Design the wheel of the third compound gear in a servo's train. It takes torque from a small pinion and passes it to the pinion it sits on.

The driving pinion has 10 teeth of module 0.4, 20 degrees, shift +0.4, on a centre 9 mm away. The ratio is 10:35. At stall the wheel carries 0.30 N m, and it turns at about 256 rpm when free.

Its own pinion has 12 teeth of module 0.5, shift +0.3. One end of that pinion, 2.2 mm long, has its teeth turned down to 6.2 mm and is there to carry the wheel. Take the shoulder of that end as z = 0. The output wheel turns below z = −0.4, and two bushes of 3.6 mm diameter in the roof, one on the wheel's axis and one on the driving pinion's, begin at z = 2.3 and must not touch the wheel's teeth. A shaft of 6.8 mm diameter stands 11 mm from the wheel's axis.

The gear runs in grease. Yearly need: 60,000.

The tooth force at stall is 0.30 / 0.007 = 43 N. On a 2 mm face against a ten-tooth pinion, that presses steel flanks together at about 1,250 MPa. Brass would indent. I cut the wheel from 42CrMo4 bar bought heat-treated to 32 HRC, which can still be hobbed, so nothing warps in a later hardening.

It has 35 teeth with a shift of −0.4, the opposite of the pinion's, which keeps the centre at 9 mm. The tips measure 14.5 mm and pass the neighbouring shaft with 0.36 mm to spare.

At 2 mm thick the wheel is 0.2 mm shorter than the end that carries it. The pinion alone then meets the roof bush on its own axis, and the wheel's teeth stay clear of the one on the driving pinion's.

The eye is broached to the shape of the twelve turned-down teeth. They carry the torque, so a press of 0.015 mm is enough to hold the wheel on. A countersink on one face leads them in.

CAD program (CadQuery, mm):

```python
"""Third wheel, drawn upside down: its countersunk face, here at z = 2, lies on the pinion's shoulder, which is the brief's z = 0."""

from math import acos, cos, pi, radians, sin, tan
import cadquery as cq


class Gear:
    def __init__(self, module, teeth, shift, thin=0, angle=20):
        self.module = module
        self.teeth = teeth
        self.shift = shift
        self.thin = thin
        self.angle = angle


class Stub:
    def __init__(self, gear, d, eye):
        self.gear = gear
        self.d = d
        self.eye = eye


WHEEL_3 = Gear(0.4, 35, -0.4, 0.04)
PINION_3 = Gear(0.5, 12, 0.3)
WHEEL_3_FACE = 2
STUB_3 = Stub(PINION_3, 6.2, 5.4)
STUB_PRESS = 0.015
EDGE = 0.1


def polar(r, angle):
    return r * cos(angle), r * sin(angle)


def tip_d(gear):
    return gear.module * (gear.teeth + 2 + 2 * gear.shift)


def root_d(gear):
    return gear.module * (gear.teeth - 2.5 + 2 * gear.shift)


def half_tooth(gear, r):
    """Half the angle that a tooth fills at radius r."""
    pressure, pitch_r = radians(gear.angle), gear.module * gear.teeth / 2
    thick = gear.module * (pi / 2 + 2 * gear.shift * tan(pressure)) - gear.thin
    roll = acos(min(1, pitch_r * cos(pressure) / r))
    return thick / (2 * pitch_r) + tan(pressure) - pressure - tan(roll) + roll


def teeth(gear):
    """An involute outline with one tooth on +X."""
    root, tip = root_d(gear) / 2, tip_d(gear) / 2
    foot = max(root, gear.module * gear.teeth / 2 * cos(radians(gear.angle)))
    flank, step = (foot, (foot + tip) / 2, tip), 2 * pi / gear.teeth
    undercut = foot - root > 0.02
    outline = cq.Workplane("XY").moveTo(*polar(foot, -half_tooth(gear, foot)))
    for k in range(gear.teeth):
        rise, fall = ([polar(r, k * step + side * half_tooth(gear, r)) for r in flank] for side in (-1, 1))
        outline = outline.threePointArc(rise[1], rise[2]).lineTo(*fall[2]).threePointArc(fall[1], fall[0])
        gap = [k * step + half_tooth(gear, foot), (k + 1) * step - half_tooth(gear, foot)]
        floor = [polar(root, a) for a in gap] if undercut else []
        for point in floor:
            outline = outline.lineTo(*point)
        if k < gear.teeth - 1:
            outline = outline.lineTo(*polar(foot, gap[1]))
    return outline.close()


def eye_points(stub):
    """Corners of the broach that cuts a wheel's eye for the stub teeth."""
    gear, radii = stub.gear, (stub.eye / 2 - EDGE / 2, (stub.eye + stub.d) / 4, (stub.d - STUB_PRESS) / 2)
    side = [(r, half_tooth(gear, r) - STUB_PRESS / 4 / r) for r in radii]
    tooth = [(r, -a) for r, a in side] + [(radii[-1], 0)] + side[::-1]
    return [polar(r, 2 * pi * k / gear.teeth + a) for k in range(gear.teeth) for r, a in tooth]


def eye(stub, length):
    bore = cq.Workplane("XY").circle(stub.eye / 2).extrude(length)
    return cq.Workplane("XY").polyline(eye_points(stub)).close().extrude(length).union(bore)


def eye_mouth(stub, z):
    """The countersink that leads the stub teeth into an eye from above."""
    size = (stub.d + EDGE - stub.eye) / 2
    cone = cq.Solid.makeCone(
        stub.eye / 2 + size, stub.eye / 2 - size, 2 * size, cq.Vector(0, 0, z), cq.Vector(0, 0, -1)
    )
    return cq.Workplane(obj=cone)


gear = WHEEL_3
stub = STUB_3
face = WHEEL_3_FACE

wheel = teeth(gear).extrude(face).cut(eye(stub, face)).cut(eye_mouth(stub, face))

result = wheel
```
